- The air side of a small propane condenser in a bench chiller: it spreads the heat of the tubes into the air of a fan.
- Duty: 1,280 W into about 180 m³/h of room air at up to 30 °C, with the refrigerant near 63 °C.
- Datum: centre of the pack's front face.
- Twenty copper tube legs cross it from side to side, in two columns, 12.5 and 37.5 mm behind it, and ten rows 25 mm apart, centred on it. They are pushed in at 8 mm diameter, then expanded to 8.28 mm.
- End plates stand 80 mm to each side of the datum.
- Above and below, a fan shroud leaves 252 mm of height. Its rear plate is 70 mm behind the front face.
- A foam filter in front catches lint.
- One pack per chiller, 2,000 a year.

Air takes heat poorly, so the tubes need far more surface than they have. A hundred plain fins of 50 × 250 mm, less their holes, give 100 × 2 × 11,440 mm² = 2.3 m². Air at 180 m³/h carries about 58 W/K. If it warms two-thirds of the way to the refrigerant's temperature, 1,280 W needs 1,280 / 39 = 33 K, which fits the 63 °C. That is to be tested.

The fins are stamped from 0.15 mm aluminium, which conducts well and draws easily into collars. At 200,000 fins a year a stamping die pays.

Each hole has a collar that touches the next fin, so the stack spaces itself at 1.6 mm. This leaves 1.45 mm for air. The holes are 8.2 mm: the tubes slide in with 0.1 mm a side, and expanding them presses them tight against the collars, which carry the heat across.

The fin is as large as its tube pattern, 25 × 25 mm for each tube. It leaves 1 mm to the shroud above and below.

The part in CadQuery (millimetres):

```python
"""Fin pack, stacked along z from the centre of its left end, seen from the front; x points to the rear, y up. The brief's datum is at (-25, 0, 80)."""

import cadquery as cq

FIN_HALF = 80
FIN_T = 0.15
FIN_PITCH = 1.6
ROWS = 10
ROW = 25
HAIRPIN_D = 8

FIN_COUNT, FIN_BORE = round(2 * FIN_HALF / FIN_PITCH), HAIRPIN_D + 0.2  # the hairpins are laced in loose, then expanded

pack = (
    cq.Workplane("XY")
    .pushPoints([(0, 0, k * FIN_PITCH) for k in range(FIN_COUNT)])
    .box(2 * ROW, ROWS * ROW, FIN_T, centered=(True, True, False))
    .rarray(ROW, ROW, 2, ROWS)
    .circle(FIN_BORE / 2 + FIN_T)
    .extrude(2 * FIN_HALF)
    .rarray(ROW, ROW, 2, ROWS)
    .circle(FIN_BORE / 2)
    .extrude(2 * FIN_HALF, combine="cut")
)

result = pack
```
